The machinery housing at the back of a washing truck has a welded frame. One post stands at each rear corner and holds the edge of a side panel that comes off for service.

What the post has to meet, measured up from the top of the rear beam it stands on:
- a horizontal rail lies across its top, with its underside at 710 mm;
- the side panel, 2 mm sheet, lies against its outer face and is held by M6 screws at 40, 355 and 670 mm;
- the fixed rear panel is welded to its rear face;
- the rail is 40 mm wide, and the beam's top is 60 mm deep.

The panel is taken off often, by one person who can't reach behind the post. The frame shakes with a small diesel engine and gets wet. The same part should serve left and right. Sixty are needed each year.

A 40 x 40 x 3 square tube in S235 matches the rail's width and gives flat faces for both panels. It is sawn to 710 mm and welded in.

The screws decide the rest. A 3 mm wall would give an M6 thread only three turns, too few for a panel that comes off often, and nobody can hold a nut inside the tube. So the outer wall is drilled 9 mm at the three heights for M6 rivet nuts, which are set from outside. Their 14 mm bodies have room in the 34 mm cavity. The holes go through that one wall only, so the inner face stays closed.

The holes lie 40 mm from each end and in the middle, so the post is the same either way up. It can be turned to face left or right, and one part serves both corners.

CAD program (CadQuery, mm):

```python
"""Rear post, drawn lying down: x runs up the post from the top of the rear beam, and the +z wall is the outer one, which takes the rivet nuts.

BODY_BOTTOM, BODY_TOP, BEAM_TOP and PANEL_SCREW_Z are heights above the ground.
"""

import cadquery as cq

FRAME = (40, 40, 3)  # rectangular hollow section: width, height, wall
BODY_BOTTOM = 760
BODY_TOP = 1720
BEAM_H = 210
BEAM_TOP = BODY_BOTTOM + BEAM_H
RIVET_NUT, PANEL_SCREW_Z = (9, 14), (1010, 1325, 1640)  # M6, for the side panels, which come off for service


def box_tube(size, length):
    """A hollow section along x."""
    w, h, wall = size
    bore = (
        cq.Workplane("YZ")
        .rect(w - 2 * wall, h - 2 * wall)
        .extrude(length)
        .edges("|X")
        .fillet(wall)
    )
    return cq.Workplane("YZ").rect(w, h).extrude(length).edges("|X").fillet(2 * wall).cut(bore)


foot = BEAM_TOP

rivet_holes = (
    cq.Workplane("XY")
    .pushPoints([(z - foot, 0) for z in PANEL_SCREW_Z])
    .circle(RIVET_NUT[0] / 2)
    .extrude(FRAME[1])
)

result = box_tube(FRAME, BODY_TOP - FRAME[1] - foot).cut(rivet_holes)
```
